Sixteen thin air tubes rise beside the edge of a robot tool's plate on their way to a valve bank. They must stay in order, so that a technician can follow each pair.

Datum: midway between two M3 threads in the plate's underside, at y -7 and 7, each 6 deep; z up, in mm.

- Tubes: 2 thick, in eight pairs. The two tubes of a pair rise side by side, 2.2 between centres.
- Pairs at x 8 and y ±6, ±12, ±18 and ±24, held about 22 to 25 below the plate.
- A 4 mm bus cable crosses under the middle, along x, just below z -25. No tube may stand in its way.
- Tubes are laid with both ends connected, from the side of larger x.
- The tool shakes and accelerates at 2 g; tube forces are small.
- Yearly: 40.

The tubes need holding well below the plate, so the comb is a thin plate on two legs. The legs are 7.5 mm thick and 25 mm long with the screws running through them. M3 x 30 then has 5 mm of thread, and the screws clamp the legs along their length, so the layers are pressed together.

The comb plate is 3 mm thick and 56.4 mm long. Each pair shares one round seat of 4.4 mm, which takes two tubes side by side. The throat is 1.6 mm, 0.8 of one tube, so they snap in one after the other from the open side. No seat lies in the middle, and 7.6 mm stay free there for the bus cable.

PETG is printed with the seats on the bed and the legs upright. The lips bend within their layers, and nothing needs support.

The part in CadQuery (millimetres):

```python
"""Tube comb. Holds a manifold's eight pairs of tubes where they rise. It hangs under the plate on two legs, between which its origin lies."""

import cadquery as cq

SIDES = (-1, 1)
CLEAR = {2.5: 2.9, 3: 3.4, 4: 4.5, 6: 6.6}  # clearance holes, ISO 273 medium
TUBE_D = 2
COMB_RIM = 2
THROAT = 0.8
RISER_X = 75
RISER_PITCH = 6
PAIR_D = 4.4
RISER_Y = sorted(s * k * RISER_PITCH for s in SIDES for k in range(1, 5))  # the bus cable passes in the middle
LEG_X, LEG_Y, LEG_D, LEG_H, TUBE_COMB_T = 67, 7, 7.5, 25, 3


def snap_seat(seat, line):
    """A round seat at the origin, with a throat and a lead-in that open towards +x."""
    throat, lip = THROAT * line / 2, seat / 2 + 0.3
    half = [(0, throat), (lip, throat), (lip + 0.8, throat + 0.4), (lip + COMB_RIM, throat + 0.4)]
    mouth = cq.Workplane("XY").polyline(half + [(x, -y) for x, y in half[::-1]]).close().extrude(TUBE_COMB_T)
    return cq.Workplane("XY").circle(seat / 2).extrude(TUBE_COMB_T).union(mouth)


seat, reach = snap_seat(PAIR_D, TUBE_D), RISER_X - LEG_X
comb = (
    cq.Workplane("XY")
    .box(
        LEG_D / 2 + reach + PAIR_D / 2 + 1.3,
        2 * RISER_Y[-1] + PAIR_D + 2 * COMB_RIM,
        TUBE_COMB_T,
        centered=(False, True, False),
    )
    .edges("|Z")
    .fillet(1)
    .translate((-LEG_D / 2, 0, -LEG_H))
)
for y in RISER_Y:
    comb = comb.cut(seat.translate((reach, y, -LEG_H)))

legs = [(0, s * LEG_Y) for s in SIDES]
comb = comb.union(cq.Workplane("XY").pushPoints(legs).circle(LEG_D / 2).extrude(-LEG_H))
comb = comb.cut(cq.Workplane("XY").pushPoints(legs).circle(CLEAR[3] / 2).extrude(-LEG_H))

result = comb
```
